- Crown, flanks and back of a drawing toy.
- Datum: pen tip on paper; x left, y rearward, z up.
- Base: rim at z 11. Its cheeks fill an arch in each flank, from y −31 to 47 at the rim and up to z 43.5. Its screws come from below at x ±10.5, y −19.5, z 67 and x ±50.8, y 33, z 22.
- Face: meets the crown in front; one screw from below at y −20, z 80. Its 6.4 mm nubs stand at x ±32, y −12.
- Marker, 14.5 mm, through the crown at x 0, y 0.
- Wheels, 50 mm across and 6 mm wide, turn inside the flanks at x ±52.5, y 0, z 25.
- Buttons, 16.5 × 7.6 mm at x ±20.3, y −3.4; flanges stop at z 84. Their board: z 77, screws at x ±33.6, microphone at x 0, y −12.
- Keypad, 66 mm square, centred at y 38.2, z 66.1, sloping 32° down to the rear. Its 11 mm tail enters at y 66.1.
- Right flank: 6.2 mm knob stem travels 12 mm from about y 33.6, z 57.5, up and forward at 43°. Inside, an 8 mm wide shutter moves with it, outer face at x −42.7, and reaches 16 mm from the stem's middle both ways.
- Pen sleeve's lug, x −14.5, y 4.4: stop at z 68.5.
- Leads of the buttons' board and the eyes: along the left flank at x 35.3 and 38.9.
- 20 N on any key; falls from a table.
- 40,000 a year.

ABS takes the falls and the thread-forming screws, and at 40,000 a year one injection moulding can carry crown, flanks and back together. The wall is 2 mm.

The keypad sticks to a flat recess with a rim, so its edge cannot be picked up. Taken as a plate held at its edges, the floor gives 0.13 × 20 × 66² / (2,300 × 2³) = 0.6 mm under a 20 N key press. A slot of 12.4 × 1.2 mm at the lower edge lets the tail through.

Long bosses hang from the roof to the base's screws, so no screw shows on top. The button guides leave 0.27 mm on each side and end at z 84, where they catch the flanges. A collar round the 15.3 mm pen hole steadies the marker. A post stops the sleeve.

The tail overhangs the rim, so the mould needs a slide outside it and a lifter inside. Slides on both flanks form the knob's dish and slot and a blind oval opposite.

The model, in CadQuery:

```python
"""Rear shell."""

import math
import cadquery as cq

WALL, DRAFT, GAP = 2, 0.6, 0.15  # shell wall, least draft, gap at the seams
FLOOR = 3.5
RIM = 11
UP = (0, 0, 1)
DOWN = (0, 0, -1)
LEFT = (1, 0, 0)
HULL_MIDDLE = (0, -3)
HULL = [(FLOOR, -47, 59, 50, 0.25, 2.1, 4.3), (5, -50, 62, 53, 0.26, 2.1, 4.3), (16, -54, 66, 53, 0.27, 2.3, 4.3), (35, -57, 72, 53, 0.26, 2.5, 4.9),
        (48, -54, 72, 52, 0.17, 2.6, 6.4), (51, -53, 66, 52, 0.1, 2.7, 7.2), (64, -50, 43, 49, -0.05, 2.7, 7.6), (77, -41, 24, 45, -0.15, 2.4, 7.2),
        (87, -33, 12, 31, -0.2, 2.1, 5), (90, -22, 6, 15, -0.06, 2, 3.2), (91, -7, 2, 4, 0, 2, 2)]
POD_MIDDLE = (44, 0)
POD = [(FLOOR, -24, 40, 13, 0.06, 3.6, 2.8), (6.5, -34, 45, 19.7, 0.06, 3.8, 3.3), (16, -34, 45, 19.6, 0.06, 3.8, 3.3), (33, -33, 43, 19.3, 0.06, 3.8, 3.4),
       (47, -30, 35, 19, 0.07, 3.6, 3.4), (56, -20, 22, 18, 0.08, 3.1, 2.8), (59, -9, 9, 9, 0, 2.4, 2.2), (59.5, -3, 3, 2, 0, 2, 2)]
POD_FOOT = (FLOOR, -33, 44.5, 19.2, 0.06, 3.8, 3.3)
BAND_RISE, BAND_START, BAND_REBATE = 1.8, 9.5, 2.2
BAND_SIDE = [(-16, 52), (-12.8, 76), (-11.8, 96), (4, 96), (5.5, 52)]  # y, z
CAP_TIP, CAP_CORNER = -27.5, (22, -13)
MOUTH = [(42.2, RIM), (45.4, 30), (47.4, 45), (47.4, 58), (46.6, 61.5)]  # x, z: where the pods end behind the face
ARCH = [(-31, RIM), (-24, 12.5), (-18.5, 17), (-15.5, 26), (-12, 37), (-6.5, 42), (0, 43.5), (7, 42.8), (13.5, 40), (19.5, 35.5), (25, 30), (31, 23), (36, 17.5), (41, 13.2), (47, RIM)]  # y, z
COLLAR_D, COLLAR_TOP, PEN_HOLE = 18.6, 92.3, 15.3
KEYPAD = 66
KEYPAD_CORNER = 7
KEYPAD_SLOPE = 32
KEYPAD_AT = (0, 38.2, 66.1)
TAIL_Y, TAIL_SLOT = 66.1, (12.4, 1.2)  # the tail leaves at the keypad's lower edge, clear of the keys
LEAD_CLIP_X, LEAD_CLIPS, LEAD_SLOTS = 37, [(15, 69), (30, 62.5)], [(-1.7, 2.4), (1.9, 2)]  # y and z of each comb; place and width of its slots
CHEEK_RIBS, CHEEK_RIB_X = [(-7, 38.5), (13, 37)], 60.5  # y and lower end of the ribs behind each cheek
LINE_R, LINE_DEPTH = 0.4, 0.16  # panel lines
LOOP_LINE = [(40.5, 6.5, 81), (42, 17, 79.2), (40.5, 29, 73.3), (40.8, 41, 65.3), (42, 51, 57.5), (43.5, 56.5, 51.5), (43, 58, 44), (43, 55.5, 37.5), (45, 50.5, 34.5), (46.5, 45, 34.7), (47.5, 42, 36)]
POD_LINE = [(51.5, -25.8, 50), (54, -25.4, 49.5), (56.3, -23.5, 50.4), (57, -19, 53.2), (57, -11, 56.2), (57, 0, 57.3), (57, 10, 56.4), (57, 21, 53), (55.6, 30.7, 46.8), (53.7, 34.3, 44.2), (51.5, 35.2, 44.4)]
POD_CROSS_LINES = [[(46, -34, 17), (53, -33, 16.7), (58, -31, 16.5), (61, -27, 16.5), (62.5, -21.5, 16.5)], [(48, -33, 32), (54, -32, 30.3), (58, -30, 29), (61.5, -24, 27.7), (63, -16.7, 27)],
                   [(57.8, -23.2, 49), (60.5, -20.5, 46.3), (62.3, -16.5, 42), (63, -12.8, 38.2)], [(58, 0, 56.7), (61, 0, 53.5), (62.5, 0, 49), (63, 0, 44.6)],
                   [(57.8, 20.6, 52.3), (60.5, 19, 49.5), (62, 16.5, 45), (62.7, 14.2, 41)], [(55.5, 34, 43), (58.5, 31.5, 39.5), (60.7, 28.5, 35.3), (61.7, 25.8, 31)],
                   [(47.5, 42.5, 29.5), (53, 41, 28), (57, 38, 25.3), (59.7, 34.2, 21.5)]]
TAIL_RIB, TAIL_RIB_R, TAIL_RIB_RISE = [(6.5, 70.9, 33.4), (15, 71.5, 38.5), (23.5, 71.2, 43.4)], 1.3, 0.8
CAP_LINE = [(-16, -19.5, 88), (-12, -16.3, 89), (0, -13.5, 90), (12, -16.3, 89), (16, -19.5, 88)]
NUB_AT, NUB_D = (32, -12, 85.6), 6.4
BROW_BOSS = (0, -20, 80)
LUG_Z = 59
LUG_T = 2
PEN_STOP = 7.5
PEN_STOP_AT = (-14.5, 4.4)
KNOB_AT = (32.5, 58.5)
SLIDE_ANGLE = 43
SLIDE_TRAVEL = 12
KNOB_D = 9.6
TRAVEL_WAY = (0, -math.cos(math.radians(SLIDE_ANGLE)), math.sin(math.radians(SLIDE_ANGLE)))
DISH_D, DISH_X, DISH_SLOPE = 12, -51.2, 22
SHUTTER_X = -42.7
SHUTTER_PLAY = 0.3
STEM_AT = -1.5
STEM_D = 6.2
STEM_PLAY = 0.4
SHUTTER_D = STEM_D + 2 * STEM_PLAY + 1
BUTTON_X = 20.3
BUTTON_Y = -3.4
BUTTON = (16.5, 7.6)
BUTTON_SEAT = 84
BUTTON_BOARD_Z = 77
BUTTON_SCREW_X = 33.6
MICROPHONE_AT = (0, -12)
BOSS_D = 5.6
PILOT_D = 2.1
CROWN_BOSS = (10.5, -19.5, 67)
POD_BOSS = (50.8, 33, 22)


def blend(rows, v):
    """The row at v (0 to 1) on the cubic B-spline that the rows steer."""
    spans = len(rows) - 3
    knots = [min(max(k - 3, 0), spans) for k in range(len(rows) + 4)]
    s, k = v * spans, min(int(v * spans), spans - 1)
    near = rows[k:k + 4]
    for level in (1, 2, 3):
        shares = [(s - knots[k + j + level]) / (knots[k + j + 4] - knots[k + j + level]) for j in range(4 - level)]
        near = [[p + (q - p) * t for p, q in zip(a, b)] for a, b, t in zip(near, near[1:], shares)]
    return near[0]


def spot(rows, middle, v, turn):
    """A point of the level section at v: two halves of a superellipse."""
    z, front, rear, half, narrowing, n_front, n_rear = blend(rows, v)
    c, s = math.cos(turn), math.sin(turn)
    end, n, narrowing = (rear, n_rear, narrowing) if s > 0 else (front, n_front, 0)
    r = (abs(c) ** n + abs(s) ** n) ** (-1 / n)
    return cq.Vector(middle[0] + half * c * r * (1 - narrowing * (s * r) ** 2), middle[1] + (end - middle[1]) * abs(s) * r, z)


def lofted(rows, middle, depth, rings, steps):
    """The solid whose skin lies depth under that of the rows."""
    sections, at = [], lambda v, turn: spot(rows, middle, min(max(v, 0), 1), turn)
    for i in range(rings + 1):
        v, points = i / rings, []
        for turn in (math.pi * j / steps for j in range(2 * steps)):
            normal = (at(v, turn + 0.001) - at(v, turn - 0.001)).cross(at(v + 0.001, turn) - at(v - 0.001, turn)).normalized()
            points.append(at(v, turn) - normal * depth)
        if i in (0, rings):
            level = blend(rows, v)[0] + depth * (-1 if i else 0.9)
            points = [cq.Vector(p.x, p.y, level) for p in points]
        halves = []
        for half, way in ((points[:steps + 1], 1), (points[steps:] + points[:1], -1)):
            along = cq.Vector(0, way * (half[1] - half[0]).Length, 0)
            halves.append(cq.Edge.makeSpline(half, tangents=[along, along * -1], parameters=list(range(steps + 1)), scale=False))
        sections.append(cq.Wire.assembleEdges(halves))
    return cq.Workplane(obj=cq.Solid.makeLoft(sections))


def hull(depth=0.0):
    return lofted(HULL, HULL_MIDDLE, depth, 28, 28)


def pod(depth=0.0):
    return lofted(POD, POD_MIDDLE, depth, 20, 16)


def pod_inside(depth):
    """Like the pod, but not drawn in at its foot, so that a core leaves it downward."""
    return lofted([POD_FOOT, *POD[1:]], POD_MIDDLE, depth, 20, 16)


def lean(length, angle=DRAFT):
    return length * math.tan(math.radians(angle))


def slab(x0=-99, x1=99, y0=-99, y1=99, z0=-30, z1=130):
    return cq.Workplane("XY", origin=(x0, y0, z0)).box(x1 - x0, y1 - y0, z1 - z0, centered=False)


def rib(x0, x1, y0, y1, z0, z1):
    """A drafted block that narrows from z0 toward z1."""
    foot = cq.Plane(((x0 + x1) / 2, (y0 + y1) / 2, z0), LEFT, UP if z1 > z0 else DOWN)
    return cq.Workplane(foot).rect(x1 - x0, y1 - y0).extrude(abs(z1 - z0), taper=DRAFT)


def cone(d0, d1, at, way, length):
    return cq.Workplane(obj=cq.Solid.makeCone(d0 / 2, d1 / 2, length, cq.Vector(at), cq.Vector(way)))


def post(d, tip, way, length):
    """A drafted boss or core pin: d across at its tip, thicker along way."""
    return cone(d, d + 2 * lean(length), tip, way, length)


def pilot(mouth, way, depth, d=PILOT_D):
    """The hole for a thread-forming screw, with its lead-in."""
    return cone(d + 0.05, d + 0.05 - 2 * lean(depth), mouth, way, depth).union(cone(d + 0.6, d - 0.1, mouth, way, 0.35))


def both(*bodies):
    shapes = [body.val() for body in bodies]
    return cq.Workplane("XY").newObject(shapes + [s.mirror("YZ") for s in shapes])


def panel_line(body, middle, points, radius=LINE_R, depth=LINE_DEPTH):
    """A round bead laid along the points and sunk into the body's skin."""
    solid, middle = body.val(), cq.Vector(middle)
    guide, path = cq.Edge.makeSpline([cq.Vector(p) for p in points]), []
    count = max(round(guide.Length() / 3), 6)
    for k in range(count + 1):
        way = (guide.positionAt(k / count) - middle).normalized()
        ray = cq.Edge.makeLine(middle, middle + way * 150).intersect(solid)
        point = max((v.Center() for v in ray.Vertices()), key=way.dot)
        normal = solid.facesIntersectedByLine(middle, way, direction="AlongAxis")[-1].normalAt(point)
        path.append(point + normal * (radius - depth))
    line = cq.Edge.makeSpline(path)
    start, along = line.positionAt(0), line.tangentAt(0)
    outward = along.cross(start - middle).cross(along)
    return cq.Workplane(cq.Plane(start, outward, along)).circle(radius).sweep(line)


def oval(width, x0, x1, taper=0, start=0.0, end=SLIDE_TRAVEL):
    """A slot of that width at x0 round the knob's travel."""
    plane = cq.Plane((x0, *KNOB_AT), TRAVEL_WAY, (x1 - x0, 0, 0))
    return cq.Workplane(plane).center((start + end) / 2, 0).slot2D(end - start + width, width).extrude(abs(x1 - x0), taper=taper)


def flank():
    """A flat inside the wall, along which the tail's lifter leaves."""
    foot = cq.Wire.makePolygon([cq.Vector(*p) for p in [(47.7, 28, 0), (60, 28, 0), (60, 50, 0), (47.3, 50, 0)]], close=True)
    return cq.Workplane(obj=cq.Solid.extrudeLinear(cq.Face.makeFromWires(foot), cq.Vector(-lean(70), -lean(70, 1), 70)))


def rounded(width, height, radius):
    return cq.Sketch().rect(width, height).vertices().fillet(radius)


KEYPAD_PLANE = cq.Plane(KEYPAD_AT, LEFT, (0, math.sin(math.radians(KEYPAD_SLOPE)), math.cos(math.radians(KEYPAD_SLOPE))))


def keypad_dish(height, more, spread=1.0):
    """A dish with a sloping rim whose floor lies that high over the keypad's seat."""
    outlines = []
    for rise in (0, 6):
        wider = more + spread * rise
        outline = rounded(KEYPAD + 2 * wider, KEYPAD + 2 * wider, KEYPAD_CORNER + wider)
        outlines.append(outline.moved(cq.Location(cq.Vector(0, 0, height + rise))))
    return cq.Workplane(KEYPAD_PLANE).placeSketch(*outlines).loft(ruled=True)


def arch(more=0.0):
    """The opening in each pod that the base's green cheek fills."""
    points = [(y + more * (y - 5) / 15, z + more) for y, z in ARCH]
    return (
        cq.Workplane("YZ", origin=(46, 0, 0))
        .spline(points)
        .polyline([(points[-1][0], 0), (points[0][0], 0)], includeCurrent=True)
        .close()
        .extrude(99 - 46)
    )


def band_side():
    return (
        cq.Workplane("YZ", origin=(BAND_START, 0, 0))
        .spline(BAND_SIDE[:3])
        .polyline(BAND_SIDE[3:], includeCurrent=True)
        .close()
        .extrude(70 - BAND_START)
    )


def cap():
    """The grey tongue that reaches forward from the pen."""
    x, y = CAP_CORNER
    return (
        cq.Workplane("XY", origin=(0, 0, 75))
        .moveTo(-x, y)
        .threePointArc((0, CAP_TIP), (x, y))
        .polyline([(x, -9.8), (10.5, -9.8), (10.5, 8), (-10.5, 8), (-10.5, -9.8), (-x, -9.8)], includeCurrent=True)
        .close()
        .extrude(30)
    )


def mouth(y0, y1):
    outline = MOUTH + [(-x, z) for x, z in MOUTH[::-1]]
    return cq.Workplane("XZ", origin=(0, y1, 0)).polyline(outline).close().extrude(y1 - y0)


def button_block(more, z0, z1):
    """A drafted block round a crown button that narrows from z0 toward z1."""
    plane = cq.Plane((BUTTON_X, BUTTON_Y, z0), LEFT, UP if z1 > z0 else DOWN)
    outline = rounded(BUTTON[0] + 2 * more, BUTTON[1] + 2 * more, 1 + more)
    return cq.Workplane(plane).placeSketch(outline).extrude(abs(z1 - z0), taper=DRAFT)


skin, pod_skin = hull(), pod()
roof, pod_roof = hull(WALL / 2), pod(WALL / 2)  # halfway through the wall
crown = hull(-1)
under_keypad = roof.cut(keypad_dish(-WALL / 2, 0.3, 1.3))

low_front = slab(y1=-15.8, z1=65)
rebate = (
    cq.Workplane("YZ", origin=(-70, 0, 0))
    .polyline([(-60, 0), (BAND_REBATE + lean(90, 1), 0), (BAND_REBATE, 90), (BAND_REBATE, 99), (-60, 99)])
    .close()
    .extrude(140)
)
band = (
    hull(-BAND_RISE)
    .intersect(band_side())
    .edges()
    .filter(lambda e: e.geomType() == "BSPLINE" and e.Length() > 30 and abs(e.positionAt(0.5).y - HULL_MIDDLE[1]) > 5)
    .fillet(0.9)
)
collar = post(COLLAR_D, (0, 0, COLLAR_TOP), DOWN, 12)

shell = skin.cut(slab(y1=-15, z1=66)).union(both(band)).union(both(pod_skin)).union(collar)
shell = shell.cut(hull(-GAP).intersect(rebate).cut(low_front).cut(cap()))
shell = shell.cut(
    hull(WALL)
    .cut(slab(y1=-11, z1=64))
    .cut(both(flank()))
    .cut(keypad_dish(-WALL, 0.2, 1.7).intersect(roof))
)
for room in both(pod_inside(WALL)).vals():
    shell = shell.cut(cq.Workplane(obj=room))
shell = shell.cut(mouth(-60, -5))
shell = shell.cut(both(arch(GAP)).add(slab(z1=RIM)))

# keypad recess, and the slot for its tail
shell = shell.cut(keypad_dish(0, 0.3).cut(collar))
shell = shell.cut(slab(-TAIL_SLOT[0] / 2, TAIL_SLOT[0] / 2, TAIL_Y - TAIL_SLOT[1] / 2, TAIL_Y + TAIL_SLOT[1] / 2, 42, 55))

# pen hole, sound hole and notches for the face's nubs
shell = shell.cut(post(PEN_HOLE, (0, 0, COLLAR_TOP), DOWN, 14))
shell = shell.cut(cone(PEN_HOLE - 0.2, PEN_HOLE + 1.2, (0, 0, COLLAR_TOP - 0.7), UP, 0.7))
shell = shell.cut(cq.Workplane("XY", origin=(0, MICROPHONE_AT[1] + 0.8, 80)).circle(1.4 / 2).extrude(20))
shell = shell.cut(both(cq.Workplane("XY", origin=(*NUB_AT[:2], 78)).circle((NUB_D + 0.5) / 2).extrude(20)))

# guides of the crown buttons
shell = shell.union(both(button_block(1.7, 94, BUTTON_SEAT).intersect(crown)))
shell = shell.cut(both(button_block(0.27, BUTTON_SEAT - 2, BUTTON_SEAT + 12)))

# bosses
bosses = [(CROWN_BOSS, roof, 19), (POD_BOSS, pod_roof, 19.5), ((BUTTON_SCREW_X, BUTTON_Y, BUTTON_BOARD_Z), crown, 6)]
for foot, top, depth in bosses:
    shell = shell.union(both(post(BOSS_D, foot, UP, depth + 9).intersect(top)))
    shell = shell.cut(both(pilot(foot, UP, depth)))
brow_rib = rib(-0.7, 0.7, BROW_BOSS[1] - 6.3, BROW_BOSS[1] + 6.3, 92, BROW_BOSS[2] + 1.5)
shell = shell.union(post(BOSS_D, BROW_BOSS, UP, 12).union(brow_rib).intersect(roof))
shell = shell.cut(pilot(BROW_BOSS, UP, 7.2))
shell = shell.union(post(3.4, (*PEN_STOP_AT, LUG_Z + LUG_T + PEN_STOP), UP, 22).intersect(under_keypad))  # keeps the sleeve in its tube

# combs that hold the leads of the eyes and the crown along the left flank
for y, z in LEAD_CLIPS:
    comb = rib(LEAD_CLIP_X - 4.6, LEAD_CLIP_X + 4.6, y - 0.75, y + 0.75, z + 14, z).intersect(under_keypad)
    for x, width in LEAD_SLOTS:
        comb = comb.cut(rib(LEAD_CLIP_X + x - width / 2 - 0.05, LEAD_CLIP_X + x + width / 2 + 0.05, y - 2, y + 2, z, z + 4.5))
    shell = shell.union(comb)

# ribs that back the base's cheeks
cheek = arch(GAP).intersect(slab(x0=CHEEK_RIB_X))
ribs = [rib(CHEEK_RIB_X - 2.6, 64, y - 0.8, y + 0.8, 60, z).intersect(pod_roof).cut(cheek) for y, z in CHEEK_RIBS]
shell = shell.union(both(*ribs))

# rim, dish and slot for the slider's knob
shell = shell.union(oval(KNOB_D + 6.4, -39, -52, taper=3).intersect(hull(-0.7)).cut(roof))
# where the shutter's nose goes under the roof
shell = shell.cut(oval(SHUTTER_D + 0.6, SHUTTER_X - SHUTTER_PLAY, -36, start=SLIDE_TRAVEL, end=STEM_AT + 2 * SLIDE_TRAVEL))
shell = shell.cut(oval(DISH_D, DISH_X, -45, taper=DISH_SLOPE))
shell = shell.cut(oval(STEM_D + 2 * STEM_PLAY, -52, -45, start=STEM_AT, end=STEM_AT + SLIDE_TRAVEL))

# two slanted ribs on the tail
shell = shell.union(both(panel_line(skin, (0, 0, 45), TAIL_RIB, TAIL_RIB_R, 2 * TAIL_RIB_R - TAIL_RIB_RISE)))

# panel lines
lines = [panel_line(skin, (0, 0, 45), LOOP_LINE), *(panel_line(pod_skin, (*POD_MIDDLE, 25), line) for line in [POD_LINE, *POD_CROSS_LINES])]
shell = shell.cut(both(*lines).add(panel_line(skin, (0, 0, 45), CAP_LINE)))
under_line = hull(LINE_DEPTH)
for width in (KNOB_D + 2.5, KNOB_D - 1):  # blind oval on the left flank
    shell = shell.cut(oval(width + 1.4, 42, 55).cut(oval(width, 41, 56)).cut(under_line))

result = shell
```
